The bottom of a delivery robot's cargo box, 200 a year, carries 39 kg and stands on six 12 mm sleeves at (22/102/182, ±103), with M6 screws down through them; x runs rearward, y sideways from the robot's middle. A battery 250 x 124 lifts through at (66, 0), under a cover with M4 screws at (66 ±141.5, 0/±75.5) and (66 ±47, ±75.5); posts stand at (-218/236, ±152) on M5 screws from below, a column on M6 at (-235/-200, ±47), a 2 mm liner on 30 mm tabs at (-179/221, ±110), and cables rise through a 35 mm grommet at (-201, 0). Strips on the outer shell's foot hang 13 to 53 mm above its underside, reaching in to y ±173, x -238 and, at the rear, 263; it must stop them being pushed further.

I cut and bend it from 3 mm aluminium sheet. If all 383 N lands on the battery cover, half of it bends the strip between opening and screws: 191 N x 37 mm over 243 mm, the opening's length less three screw holes, gives 19 MPa.

The edges turn up into rims 45 mm high that back the shell's strips. The side rims stand at y ±170.5, about 2.4 mm inside the strips, so the shell drops on freely yet cannot be pushed far in. The front has two short rims and the rear one 90 mm wide, because the rear of the shell is bowed and a long flat rim would not follow it.

The battery opening is 264 x 132 mm, 7 mm clear at each end and 4 at each side. Cover and column screw into nuts pressed in from below, so they come off from above. The liner's slots are 32 x 3 mm, with room for sealant round the tabs.

CAD program (CadQuery, mm):

```python
"""Box floor."""

import math

import cadquery as cq

END, SIDE = 270, 180  # half of the footprint
BOW = 1300
BOX_FRONT = 245
BATTERY_X = 66
BATTERY_WAY = (264, 132)
COVER_HOLES = (283, 151)
WAY_R = 6
FLOOR_T = 3
FLOOR_X = (-228, 250)
FLOOR_RIM = 45
BOX_SCREWS = [(x, s * 103) for x in (22, 102, 182) for s in (-1, 1)]  # a straight driver reaches each through the open hatch
RIM_X = (-205, 222)
RIM_INSET, RIM_FRONT, RIM_REAR = 9.5, (96, 138), 45  # the rims stand about 2.4 inside the shell's strips
POSTS = [(x, s * 152) for x in (-218, 236) for s in (-1, 1)]
LINER_X = (-180, 222)
LINER_T = 2
LINER_TAB_Y = 110
LINER_SLOT = (32, 3)
LINER_TABS = [(x - s * LINER_T / 2, k * LINER_TAB_Y) for s, x in zip((-1, 1), LINER_X) for k in (-1, 1)]
SPINE_FOOT, SPINE_SCREWS = ((-248, -188), 58), [(x, s * 47) for x in (-235, -200) for s in (-1, 1)]
CABLE_HOLE_X, CABLE_HOLE = -201, 35
CLEAR = {3: 3.4, 4: 4.5, 5: 5.5, 6: 6.6, 8: 9}  # ISO 273, medium
CLINCH = {3: (4.2, 6.3, 1.5), 4: (5.4, 7.9, 2), 6: (8.7, 11, 4)}  # shank, body, height
SIDES = (-1, 1)


def grid(length, width, x=0, y=0):
    return [(x + a * length / 2, y + b * width / 2) for a in SIDES for b in SIDES]


def span(xs, ys, radius):
    """Plate of the floor's thickness with rounded corners."""
    return (
        cq.Workplane("XY")
        .center(sum(xs) / 2, sum(ys) / 2)
        .rect(xs[1] - xs[0], ys[1] - ys[0])
        .extrude(FLOOR_T)
        .edges("|Z")
        .fillet(radius)
    )


def bent(plane, origin, foot, edge, length, radius=4):
    """Rim bent up from the floor: it runs from foot out to edge, length is centred on origin; radius is inside."""
    s = math.copysign(1, edge - foot)
    outer = radius + FLOOR_T
    return (
        cq.Workplane(plane, origin=origin)
        .moveTo(foot, 0)
        .lineTo(edge - s * outer, 0)
        .tangentArcPoint((edge, outer), relative=False)
        .lineTo(edge, FLOOR_RIM)
        .lineTo(edge - s * FLOOR_T, FLOOR_RIM)
        .lineTo(edge - s * FLOOR_T, outer)
        .tangentArcPoint((edge - s * outer, FLOOR_T), relative=False)
        .lineTo(foot, FLOOR_T)
        .close()
        .extrude(length / 2, both=True)
    )


def holes(points, d):
    return cq.Workplane("XY").pushPoints(points).circle(d / 2).extrude(FLOOR_T)


COVER_PATTERN = [*grid(*COVER_HOLES), *grid(COVER_HOLES[0] // 3, COVER_HOLES[1]), *[(s * COVER_HOLES[0] / 2, 0) for s in SIDES]]
COVER_SCREWS = [(BATTERY_X + x, y) for x, y in COVER_PATTERN]

half, flat = SIDE - RIM_INSET, SIDE - 17
front, rear = RIM_INSET - BOX_FRONT, END - RIM_INSET - round(RIM_REAR**2 / (2 * BOW), 1)

floor = span(FLOOR_X, (-flat, flat), 3).union(span(SPINE_FOOT[0], (-SPINE_FOOT[1], SPINE_FOOT[1]), 4))

# Rims
for s in SIDES:
    floor = floor.union(bent("YZ", (sum(RIM_X) / 2, 0, 0), 0, s * half, RIM_X[1] - RIM_X[0]))
floor = floor.union(bent("XZ", (0, 0, 0), FLOOR_X[1], rear, 2 * RIM_REAR))
for s in SIDES:
    floor = floor.union(bent("XZ", (0, s * sum(RIM_FRONT) / 2, 0), FLOOR_X[0], front, RIM_FRONT[1] - RIM_FRONT[0]))

# Battery opening
floor = floor.cut(
    span(
        (BATTERY_X - BATTERY_WAY[0] / 2, BATTERY_X + BATTERY_WAY[0] / 2),
        (-BATTERY_WAY[1] / 2, BATTERY_WAY[1] / 2),
        WAY_R,
    )
)

# Slots for the liner's tabs
floor = floor.cut(cq.Workplane("XY").pushPoints(LINER_TABS).slot2D(*LINER_SLOT, angle=90).extrude(FLOOR_T))

result = (
    floor.cut(holes(BOX_SCREWS, CLEAR[6] + 0.4))
    .cut(holes(POSTS, CLEAR[5]))
    .cut(holes(SPINE_SCREWS, CLINCH[6][0]))
    .cut(holes(COVER_SCREWS, CLINCH[4][0]))
    .cut(holes([(CABLE_HOLE_X, 0)], CABLE_HOLE))
)
```
